When an angler lays a spinning reel on stones, its tail touches first; this part takes the scrapes, covers the seam between housing and side cover, and keeps a loose guide pin from sliding out. Measured from the spool axis under the crank axle (x right from the front, y aft, z up), the rounded tail is about 22 mm wide and 26 high at y 25.5 and narrows to its end at y 33. The 3 mm guide pin's hole opens there at x -2.45, z -7, and a hole for a 2 mm tapping screw lies at x -0.8, z -2.5. It gets wet, and we need 100,000 a year.

Scrapes and a loose pin ask for little strength, so ABS is enough, and it paints well. The guard is a moulded cup that follows the tail with 0.04 mm of nominal gap, up to 0.1 mm at the sides, and a wall of about 1.4 mm. Its edge lies in one plane at y 25.5. From there the tail narrows, except at its two flat sides. A cup that copied those would have no draft for up to 2.1 mm inside and 3.5 mm outside, so its sides open by 1° toward the edge, and it draws straight off the tool without slides.

It spans the seam and covers the guide pin's hole, so one screw holds guard and pin. A drafted boss gives the screw head a flat seat at y 35.2 on the curved back. The hole through it is 2.2 mm.

The part in CadQuery (millimetres):

```python
"""Rear guard."""

from math import radians, tan
import cadquery as cq

CLEAR = 2.2
HOUSING = [(-23, 3), (-20, -8.5), (-12, -11.6), (0, -12), (14, -12.7), (27, -11), (33, -2.5), (29.5, 9), (20.5, 19.5), (9, 24.2), (-2, 24.7), (-11, 22.3), (-19, 14.5)]
SKIN = ((-11.3, 5.5), (-10.3, 3), (-7.8, 1.2), (-4, 0.3), (0, 0), (3.8, 0.3), (7.2, 1.3), (9.5, 3.2), (10.5, 5.8))  # x, inset of the outline
GUARD_Y, GUARD_SCREW, GUARD_SEAT_Y = 25.5, (-0.8, -2.5), 35.2


def post(at, d, start, end, draft=0):
    """A round post or hole along y; d holds at its start, and it narrows by the draft."""
    x, z = at
    length = end - start
    base, along = cq.Vector(x, start, z), cq.Vector(0, 1, 0)
    if draft:
        solid = cq.Solid.makeCone(d / 2, d / 2 - length * tan(radians(draft)), length, base, along)
    else:
        solid = cq.Solid.makeCylinder(d / 2, length, base, along)
    return cq.Workplane(obj=solid)


def pillow(rows, grow=0):
    """The tail of the gear housing's rounded form, lofted from side to side, with 1° of draft on its flat sides."""
    wires = []
    wide = 1 + (grow + 0.06) / 11  # leaves room for the draft beside the tail
    for x, inset in rows:
        points = [(5 + (y - 5) * (1 - (inset - grow) / 28), 6 + (z - 6) * (1 - (inset - grow) / 18.5)) for y, z in HOUSING]
        section = cq.Workplane("YZ", origin=(x * wide, 0, 0)).spline(points, periodic=True, makeWire=True)
        wires.append(section.val())
    left, right = rows[0][0] * wide + 0.01, rows[-1][0] * wide - 0.01
    start, lean = GUARD_Y - 0.5, 20 * tan(radians(1))
    corners = [(left, start), (right, start), (right - lean, start + 20), (left + lean, start + 20)]
    drafted = cq.Workplane("XY", origin=(0, 0, -40)).polyline(corners).close().extrude(80)
    return cq.Workplane(obj=cq.Solid.makeLoft(wires)).intersect(drafted)


behind = cq.Workplane("XY").box(80, 30, 80, centered=(True, False, True)).translate((0, GUARD_Y, 0))

guard = (
    pillow(SKIN, 1.4)
    .intersect(behind)
    .union(post(GUARD_SCREW, 6.4, 32, GUARD_SEAT_Y, 15))
    .cut(pillow(SKIN, 0.04))
    .cut(post(GUARD_SCREW, CLEAR, 30, GUARD_SEAT_Y))
)

result = guard
```
